A V-tail panel of a survey drone is closed by an upper and a lower skin over ribs and a spar. This is the lower skin of the left panel, 150 a year.

Datum, in mm: x outward along the control surface's hinge line from the root, y aft from that line.

- The panel runs from x 0 at the tail fairing to x 490 at the tip piece. Its leading edge goes from y −180 to y −93.
- The section is symmetric, about 14 deep per side at the root and 9 at the tip. The two skins meet on the chord plane at the leading edge.
- The control surface has a round nose of 5.1 radius on the hinge line and swings 25° each way.
- A servo sits at x 4 to 44, y −110 to −60, and must come out downward. A separate cover closes its opening.
- The skin is bonded to ribs at x 2, 24, 250 and 474, to a rear web at y −11 to −8, and to a foam web 5 thick that runs between the two skins from x 56, y −62 to x 471, y −34.
- Air load is up to 680 N/m². Full sun, −20 to 50 °C, knocks in handling.

A light, smooth, curved shell that survives knocks suits formed polycarbonate. I form it in a hollow tool, so the outer face takes the tool's surface, and trim the rims afterward. Its open, shallow shape leaves the tool freely. The wall is 0.9 mm. The ribs stand up to 226 mm apart, so the skin needs the foam web too: at the web's inner end it cuts the free width behind the leading edge from about 160 to 105 mm. The ribs carry the 680 N/m² to the spar.

- At the front the rim lies on the chord plane, 0.08 mm short of it. The upper skin does the same, which makes the glue line.
- At the rear the skin stops 3 mm ahead of the hinge line. The control surface's nose reaches 5.1 mm ahead, so the skin laps it by about 2 mm and hides the gap.
- The root edge starts at x 0.25, just clear of the fairing.
- The servo's opening is a notch from the root edge to x 50, 62 mm wide, with 6 mm corners. It leaves about 6 mm round the servo. Open at the root, it has two corners to crack instead of four.

The model, in FreeCAD:

```python
"""Left lower tail skin."""

import math
import FreeCAD as App
import Part
from FreeCAD import Vector

SEAM = 0.08  # half of the glue line between the rims of two formed shells
TAIL_FOIL = {1: (0.105, 0.6, 0.17, -0.2), -1: (0.105, 0.6, 0.17, -0.2)}
EDGE = 1.2  # half of the blunt trailing edge
TAIL_WALL = 0.9
JOINT_GAP = 0.25
TAIL_SPAN = 490
PANEL = [(0, -180, 38, 1, 0), (TAIL_SPAN, -93, 38, 1, 0)]
RUDDERVATOR = (5.1, 38, TAIL_SPAN, 0, 3)
SERVO_WINDOW = (4, 50), (-116, -54)


def straight(rows, u):
    """The row at u, on a straight line between the two given rows."""
    first, last = rows
    t = (u - first[0]) / (last[0] - first[0])
    return [a + (b - a) * t for a, b in zip(first[1:], last[1:])]


def spread(a, b, count):
    return [a + (b - a) * k / (count - 1) for k in range(count)]


def curve(points):
    spline = Part.BSplineCurve()
    spline.interpolate(Points=points, Parameters=[float(k) for k in range(len(points))])
    return spline.toShape()


def foil_side(shape, row, side, inset=0.0, count=22):
    """One side of an aerofoil as (y, z), from its nose to its trailing edge."""
    lead, trail, thick, rise = row
    slope, knee, nose, full = shape[side]

    def at(t):
        fade = max(1 - t * t / knee, 0) ** 3
        high = slope * (1 - t * t) + fade * (nose * t - slope + full * t * t / knee)
        return lead + (trail - lead) * t * t, (trail - lead) * thick * high + EDGE * (1 - fade)

    points = [(lead + inset, rise)]
    for t in spread(0, math.sqrt((trail - inset - lead) / (trail - lead)), count)[1:]:
        (y, z), (y0, z0), (y1, z1) = at(t), at(t - 1e-4), at(t + 1e-4)
        run = math.hypot(y1 - y0, z1 - z0)
        points.append((y + inset * (z1 - z0) / run, rise + side * (z - inset * (y1 - y0) / run)))
    return points


def foil_skin(shape, rows, xs, side, wall):
    """The upper or lower skin between the stations xs; its rim lies at the chord plane."""
    wires = []
    for x in xs:
        row = straight(rows, x)
        out, inside = ([Vector(x, y, z or side * SEAM) for y, z in foil_side(shape, row, side, inset)]
                       for inset in (0, wall))
        corners = [out[-1], Vector(x, out[-1].y, side * SEAM), Vector(x, inside[-1].y, side * SEAM), inside[-1]]
        lines = [Part.LineSegment(a, b).toShape() for a, b in zip(corners, corners[1:])]
        wires.append(Part.Wire([curve(out), *lines, curve(inside[::-1]),
                                Part.LineSegment(inside[0], out[0]).toShape()]))
    return Part.makeLoft(wires, True, True)


def box(x, y, z):
    """A block between two values on each axis."""
    (x0, x1), (y0, y1), (z0, z1) = sorted(x), sorted(y), sorted(z)
    return Part.makeBox(x1 - x0, y1 - y0, z1 - z0, Vector(x0, y0, z0))


def servo_window():
    """The cutter for the servo window, open at the root and rounded at its outer corners."""
    end = SERVO_WINDOW[0][1]
    block = box((-10, end), SERVO_WINDOW[1], (-80, 80))
    corners = [e for e in block.Edges
               if abs(e.CenterOfMass.x - end) < 1e-6 and abs(e.CenterOfMass.z) < 1e-6 and e.BoundBox.ZLength > 100]
    return block.makeFillet(6, corners)


def tail_skin(side):
    shell = foil_skin(TAIL_FOIL, PANEL, (JOINT_GAP, TAIL_SPAN), side, TAIL_WALL)
    shell = shell.common(box((-10, 600), (-300, -RUDDERVATOR[4]), (-40, 40)))
    return shell.cut(servo_window()) if side < 0 else shell


result = tail_skin(-1)
Part.show(result)
```
